The charging socket of a robot vacuum needs a mount in the side skirt that withstands a plug being pushed in and pulled out daily. The skirt's notch is 15.2 mm wide and 13.6 mm high, open at the foot, with 0.5 mm upper corners. From the middle of its foot on the outer face, the skirt leans inward by 3.3° going up and is 2 mm thick. The socket has a body of 7 × 7 × 11 mm and a round nose of 5.6 mm, 1.5 mm long. Its axis is 7.8 mm up and 1.2 mm toward the tail, with the body's front 2 mm behind the datum. Chassis stops stand 4.3 mm back, 8.5 mm to each side, and another stop backs the socket itself. Production is 30,000 a year.

Pushing the plug in loads the chassis stop behind the socket, so this piece mainly has to resist the pull. ABS is enough for that, and injection moulding gives face, flange and seat in one. Left solid, face and flange would form a lump up to 4.2 mm thick beside and below the seat, against 1.2 to 2.1 mm in the flange alone, and the visible face would sink there. So the lump is hollowed from behind, on the nose side of the seat and under it, to walls of 1.3 to 2 mm. Between the seat and the face's edge only 2.8 mm is left on the tail side and 2.2 mm above, too little for a hollow. The gate therefore goes half way up the flange's tail edge, hidden by the skirt, so that this thicker part is packed longest and sinks little.

The face is 15 × 13.5 mm and leans with the skirt. Behind it a flange spreads 1.5 mm further at the sides and top. It sits between the skirt and the chassis stops, which hold the piece without screws. If the flange's front were upright, its gap to the leaning skirt would grow from 0.1 mm at the top to 1 mm at the foot, and each pull on the plug would rock the piece. So the front leans with the skirt, 0.1 mm clear of it, and the flange thickens from 1.2 mm at the top to 2.1 mm at the foot.

The socket slides in from behind, into a 7.04 mm square seat with walls of about 1.3 mm that runs back to 7.2 mm depth. Its front shoulder bears on the face, about 1.5 mm thick there, and this takes the pull. A 5.8 mm hole lets the nose through. The seat widens slightly toward the back, so that the core can leave it.

The part in CadQuery (millimetres):

```python
"""Jack surround."""

import math
import cadquery as cq

DRAFT = 0.6
HALF_WIDTH = 114
SKIRT_LEAN = 3.3
WALL, THIN = 2, 1.5  # walls of the skirt, and of this piece round its hollow
JACK_FACE, JACK_AT, JACK_BODY, JACK_NOSE = (15, 13.5), (1.2, 7.8), (7, 7, 11), (5.6, 1.5)
PORT_DEPTH, PORT_FLANGE = 3, (1.5, 1.2)  # skirt inserts: depth of the face; reach of the flange, and its thickness behind that depth
JACK_Y = 2 - HALF_WIDTH


def tan(degrees):
    return math.tan(math.radians(degrees))


def leaning_plate(width, height, r, depth):
    """Plate square below and rounded above, whose outer side leans with the skirt."""
    back = -PORT_DEPTH - PORT_FLANGE[1]
    return (
        cq.Workplane("YZ")
        .polyline([(0, back), (height, back), (height, -depth - height * tan(SKIRT_LEAN)), (0, -depth)])
        .close()
        .extrude(width / 2, both=True)
        .edges("|Z and >Y")
        .fillet(r)
    )


def skirt_insert(size, r):
    """Fills a notch of the skirt, with a flange behind; both lean with the skirt. Its z points outward, its y up."""
    width, height = size
    reach = PORT_FLANGE[0]
    # first the flange, 0.1 clear of the skirt's inside, then the face, flush with its outside
    flange = leaning_plate(width + 2 * reach, height + reach, r + reach, WALL + 0.1)
    return flange.union(leaning_plate(width, height, r, 0))


x, y = JACK_AT
half, shoulder = JACK_FACE[0] / 2, -HALF_WIDTH - JACK_Y  # the socket's shoulder bears on the face at this z
back = -PORT_DEPTH - PORT_FLANGE[1]

# hollow against sink; the seat stands in it and leaves it open on the nose side and below
hollow = (
    cq.Workplane("XY", origin=((THIN - 2) / 2, JACK_FACE[1] / 2, back))
    .placeSketch(cq.Sketch().rect(2 * half - 2 - THIN, JACK_FACE[1] - 2 * THIN).vertices().fillet(0.5))
    .extrude(shoulder - back, taper=DRAFT)
)
seat = (
    cq.Workplane("XY", origin=(x, y, shoulder))
    .placeSketch(cq.Sketch().rect(JACK_BODY[0] + 2.8, JACK_BODY[1] + 2.8).vertices().fillet(1))
    .extrude(back - 3 - shoulder, taper=1)
)

# the socket's pocket is true at the shoulder and widens downward
pocket_depth = shoulder + 10
spread = 2 * pocket_depth * tan(DRAFT)
pocket = (
    cq.Workplane("XY", origin=(x, y, -10))
    .rect(JACK_BODY[0] + 0.04 + spread, JACK_BODY[1] + 0.04 + spread)
    .extrude(pocket_depth, taper=DRAFT)
)
nose = cq.Workplane("XY", origin=(x, y, -PORT_DEPTH)).circle((JACK_NOSE[0] + 0.2) / 2).extrude(PORT_DEPTH)

result = skirt_insert(JACK_FACE, 0.5).cut(hollow).union(seat).cut(pocket).cut(nose)
```
